A 16 kg battery sits between two upright webs in a small indoor truck. A strap across its top holds it down, and needs an anchorage on the outside of each web.

1. Web: mild steel, 4 mm thick, with a straight top edge. The frame is painted after assembly.
2. Strap: 40 mm wide and 8 mm thick, lying flat on the web's top edge. Its 6.6 mm hole is 16 mm out from the web's outer face, and takes an M6 × 16 screw from above.
3. The anchorage's top must be level with the web's top edge.
4. Load: 160 N upward on each, from a jolt of 2 g.
5. Room: cables rise 33 mm out from the web, and a circuit board's edge stands 15 mm below its top.
6. The strap is undone at every battery change.
7. Quantity: 200 a year.

The anchorage has to give the strap's screw a thread that lasts, and join a mild steel web. A plain block of S235, laser cut from 8 mm plate, tapped and welded to the web, does both.

- **Thickness:** the screw passes 8 mm of strap, so its last 8 mm fill the tapped hole from face to face. That is 1.3 diameters of thread, and 7 mm stay free above the circuit board.
- **Width:** 40 mm, like the strap, which gives it a full seat and the weld a long line.
- **Reach:** 28 mm. The M6 hole is 16 mm from the web, so 12 mm of steel lie beyond its centre, and the cables stay 5 mm away.
- **Strength:** 160 N × 16 mm = 2,560 N·mm at the web. On a section of 40 × 8 mm that is 6 MPa.

There are no bends or handed features, so one piece serves both webs.

CAD program (build123d, mm):

```python
"""Clamp lug."""

from functools import cache
from build123d import *

HANGING = (Align.CENTER, Align.CENTER, Align.MAX)
WEB = 4
THICK = 8
WEB_X = 148
WEB_OUT = WEB_X + WEB / 2
CLAMP_W = 40
CLAMP_SCREW_X = 166
LUG_L = 28


def holes(spots, d, depth=None, plane=Plane.XY):
    """Round holes into the plane, right through without a depth."""
    with Locations(*[plane.location * Pos(*spot) for spot in spots]):
        if depth:
            Cylinder(d / 2, depth, align=HANGING, mode=Mode.SUBTRACT)
        else:
            Hole(d / 2)


@cache
def make_clamp_lug():
    with BuildPart() as part:
        Box(LUG_L, CLAMP_W, THICK, align=(Align.MIN, Align.CENTER, Align.MAX))
        holes([(CLAMP_SCREW_X - WEB_OUT, 0)], 6)
    return part.part


result = make_clamp_lug()
```
